The driven wheel of a robot's shoulder, two a year. It halves the speed of a 15-tooth sprocket through a simplex 06B chain: pitch 9.525 mm, rollers 6.35 mm, 5.72 mm between the inner plates.

It sits on a shaft, which is the datum:
- seat 33 mm in diameter
- against a flange 56 mm in diameter with six M5 threads on a 46 mm circle

The shoulder swings 150°, stops and reverses, with up to 76 N m at peak. A case leaves a radius of 51.5 mm for chain and wheel. The chain is oiled by hand now and then. Weight counts, since the shoulder sits high on the robot.

Half the speed of 15 teeth means 30, on a pitch radius of 45.6 mm. The peak torque pulls the chain with 76 / 0.0456 = 1.67 kN. If a single tooth took it all, the roller would press with 1,670 / (6.35 x 5) = 53 MPa. Plain C45 steel takes that; aluminium would wear under the rollers.

A flat wheel without a hub can be laser cut from 5 mm sheet, which enters the 5.72 mm between the chain's plates. Tumbling breaks the teeth's edges, and blackening with oil protects them.

The bore is 33.1 mm and centres the wheel on the shaft's seat. Six 5.5 mm holes take the screws into the flange, each with 76 / (6 x 0.023) = 550 N. Six 12 mm holes on a 62 mm circle lie between the screws and save weight. They leave about 5 mm of rim under the tooth gaps.

The model, in build123d:

```python
"""Large sprocket."""

import math
from build123d import *

CLEAR = {3: 3.4, 4: 4.5, 5: 5.5, 6: 6.6}
ROLLER_CHAIN = dict(pitch=9.525, roller=6.35, inside=5.72, link=8.53, outside=10.73, pin=(3.28, 13.5), plate=8.26)  # ISO 606 06B-1: breaks at 8.9 kN, may work at 1.9
SHOULDER_TEETH = (15, 30)
LARGE_SPROCKET = dict(tips=95, tooth=5, bore=33.1, bolts=46, holes=(62, 12))  # holes: circle and size
CUT = Mode.SUBTRACT


def polar(r, angle, centre=(0, 0)):
    return centre[0] + r * math.cos(math.radians(angle)), centre[1] + r * math.sin(math.radians(angle))


def circle_of(d, count, start=0, centre=(0, 0)):
    return [polar(d / 2, start + 360 * k / count, centre) for k in range(count)]


def holes(points, d):
    """Round holes in the open sketch."""
    with Locations(*points):
        Circle(d / 2, mode=CUT)


def pitch_radius(band, teeth):
    """A chain's links are chords of the pitch circle; a belt lies along it."""
    return band["pitch"] / 2 / (math.sin(math.pi / teeth) if "roller" in band else math.pi / teeth)


def sprocket_gaps(chain, teeth, tips):
    """The ISO 606 tooth gaps; one lies along x."""
    r, seat, flank, half = pitch_radius(chain, teeth), 0.505 * chain["roller"] + 0.05, 0.12 * chain["roller"] * (teeth + 2), 60 - 45 / teeth
    end, centre = polar(seat, 180 - half, (r, 0)), polar(seat + flank, 180 - half, (r, 0))
    rising = [polar(flank, -half + math.degrees(s / flank), centre) for s in (0, tips / 2 - end[0] - 1, 1.2 * (tips / 2 - end[0]))]
    falling = [(x, -y) for x, y in rising]
    with BuildSketch() as gap:
        with BuildLine():
            ThreePointArc(falling[0], (r - seat, 0), rising[0])
            for side in (rising, falling):
                ThreePointArc(*side)
            Polyline(rising[2], (tips / 2 + 2, 0), falling[2])
        make_face()
    with BuildSketch() as gaps:
        with PolarLocations(0, teeth):
            add(gap.sketch)
    return gaps.sketch


SPROCKET_BOLTS = circle_of(LARGE_SPROCKET["bolts"], 6)

circle, d = LARGE_SPROCKET["holes"]
with BuildPart() as sprocket:
    with BuildSketch():
        Circle(LARGE_SPROCKET["tips"] / 2)
        add(sprocket_gaps(ROLLER_CHAIN, SHOULDER_TEETH[1], LARGE_SPROCKET["tips"]), mode=CUT)
        holes([(0, 0)], LARGE_SPROCKET["bore"])
        holes(SPROCKET_BOLTS, CLEAR[5])
        holes(circle_of(circle, 6, 30), d)
    extrude(amount=LARGE_SPROCKET["tooth"])

result = sprocket.part
```
